In a servo motor stator, each of twelve slots needs insulation between the copper and the iron, 12,000 pieces a year, for a 340 V supply and windings that may reach 150 °C. The slot is 200 mm long, runs from 30.8 to 45 mm from the axis, widens from 7.8 to 15.4 mm and opens to the bore by 3 mm; an insulating plate 2.5 mm thick lies at each end. A 2.5 mm winding needle must pass through the liner's mouth, a 0.5 mm wedge slides in under the tooth tips afterwards, and copper and iron must stay 2.5 mm apart along any surface.

Aramid paper stands the heat, and 0.25 mm of it takes little room from the copper. Each liner is a die-cut strip folded hot over a former, so no mould is needed.

It follows the slot's floor and sides with 0.02 mm of play. A plain U would end beside the innermost turn and leave only a short surface path from wire to tooth tip. So each side ends in a lip folded inward over that turn. The lips lie 0.54 mm behind the slot's top, which leaves a channel for the 0.5 mm wedge, and they stop 3.6 mm apart, wider than the slot opening, so the needle does not touch them. The liner is 205 mm long: it passes through both end plates and carries the insulation past the edges of the stack.

The part in FreeCAD (millimetres):

```python
"""Slot liner. Its lips fold over the innermost turns, under the wedge, and its ends stand out of the stack, so that wire and iron are over 2.5 apart along any surface."""

import math
import FreeCAD as App
import Part
from FreeCAD import Vector

SHEET_T = 0.5
SHEETS = 400
STACK_L = SHEETS * SHEET_T
TEETH = 12
TOOTH_W = 8.4
SLOT_TOP = 30.8
SLOT_FLOOR = 45
SLOT_R = 1
HALF_SLOT = 180 / TEETH
FILM_T = 0.25
WEDGE_T = 0.5
FILM_PLAY = 0.02
LIP_GAP = 3.6
LIP_R = 0.6
CAP_T = 2.5


def polar(radius, degrees):
    return radius * math.cos(math.radians(degrees)), radius * math.sin(math.radians(degrees))


def outline(points):
    """A face through points (x, y) or (x, y, corner radius)."""
    corners = [Vector(p[0], p[1], 0) for p in points]
    bends = []
    for i, p in enumerate(points):
        corner = corners[i]
        if len(p) < 3:
            bends.append([corner])
            continue
        radius = p[2]
        back = (corners[i - 1] - corner).normalize()
        ahead = (corners[(i + 1) % len(corners)] - corner).normalize()
        middle = (back + ahead).normalize()
        half = back.getAngle(ahead) / 2
        reach = radius / math.tan(half)
        bends.append([corner + back * reach, corner + middle * (radius / math.sin(half) - radius), corner + ahead * reach])
    edges = []
    for i, bend in enumerate(bends):
        edges.append(Part.LineSegment(bends[i - 1][-1], bend[0]).toShape())
        if len(bend) == 3:
            edges.append(Part.Arc(*bend).toShape())
    return Part.Face(Part.Wire(edges))


def slot_half_width(s, inset=0):
    """Half the width of a slot, at s from the axis along its middle."""
    c, sine = polar(1, HALF_SLOT)
    return (s * sine - TOOTH_W / 2 - inset) / c


FILM_L = STACK_L + 2 * CAP_T
WEDGE_AT = SLOT_TOP + FILM_PLAY
LIP_AT = WEDGE_AT + WEDGE_T + FILM_PLAY


def face(inset):
    floor, lip = SLOT_FLOOR - inset, LIP_AT + inset - FILM_PLAY
    side = [(lip, LIP_GAP / 2), (lip, slot_half_width(lip, inset), LIP_R - inset), (floor, slot_half_width(floor, inset), SLOT_R - inset)]
    return [(p[0], -p[1], *p[2:]) for p in side] + side[::-1]


liner = outline(face(FILM_PLAY) + face(FILM_PLAY + FILM_T)[::-1]).extrude(Vector(0, 0, FILM_L))

result = liner
Part.show(result)
```
